Fit a mower blade to an upright motor shaft that turns at 2,800 rpm. The shaft is 14 mm in diameter and 40 mm long below a 17 mm shoulder, with a 5 × 5 × 28 mm key and an M6 thread in its end, where a screw and a 20 mm washer pull the hub up; the blade's upper face lies 52 mm below the shoulder, and the blade is 2.66 mm thick, with a 22.3 mm centre hole and two 6.6 mm holes 42 mm apart. Torque reaches 3.8 N·m in braking, wet sap flies up from the blade and must not creep along to the motor's seal, and 200 are needed a year.

The hub is round apart from its keyway and two threads, so it is turned from 303, which resists the sap and cuts easily. The keyway is broached.

The 28 mm body bears on the shaft's shoulder and sets the blade 52 mm below it. The key sees 3.8/0.007 = 543 N, and the wall behind the keyway is over 4 mm.

A 56 mm flange, 10 mm thick, backs the blade and gives the M6 screws full threads. Standing 14 mm proud of the body, it also slings sap outward before it can climb.

The 22 mm pilot centres the blade. It is 3 mm long, 0.34 mm more than the blade's thickness, so the end washer clamps the hub to the shaft and leaves the blade to its own two screws.

The model, in FreeCAD:

```python
"""Blade hub. The origin is on the shaft's axis, at the blade's upper face; z points up to the shaft's shoulder, at 52."""

import FreeCAD as App
import Part
from FreeCAD import Vector

SIDES = (-1, 1)
SHAFT_D = 14
KEY_W = 5
HUB_L, HUB_D, HUB_FLANGE_D, HUB_FLANGE, HUB_PILOT_D, HUB_PILOT_L, BLADE_BOLTS = 52, 28, 56, 10, 22, 3, 42

HUB_PILOT = [(HUB_PILOT_D / 2 - 0.5, -HUB_PILOT_L), (HUB_PILOT_D / 2, 0.5 - HUB_PILOT_L), (HUB_PILOT_D / 2, 0), (HUB_FLANGE_D / 2, 0)]
HUB_BODY = [(HUB_D / 2 - 1, HUB_L), (HUB_D / 2, HUB_L - 1), (HUB_D / 2, HUB_FLANGE), (HUB_FLANGE_D / 2, HUB_FLANGE)]
HUB_BORE = [(SHAFT_D / 2 + 0.3, HUB_L), (SHAFT_D / 2, HUB_L - 0.3), (SHAFT_D / 2, -HUB_PILOT_L)]
KEYWAY_TO = SHAFT_D / 2 + 2.3

points = [Vector(x, 0, z) for x, z in [*HUB_PILOT, *HUB_BODY[::-1], *HUB_BORE]]
profile = Part.Face(Part.makePolygon([*points, points[0]]))
hub = profile.revolve(Vector(0, 0, 0), Vector(0, 0, 1), 360)

keyway = Part.makeBox(KEYWAY_TO, KEY_W, 2 * HUB_L, Vector(0, -KEY_W / 2, -HUB_L / 2))
hub = hub.cut(keyway)
for side in SIDES:
    hub = hub.cut(Part.makeCylinder(6 / 2, 2 * HUB_L, Vector(side * BLADE_BOLTS / 2, 0, -HUB_L)))

result = hub
Part.show(result)
```
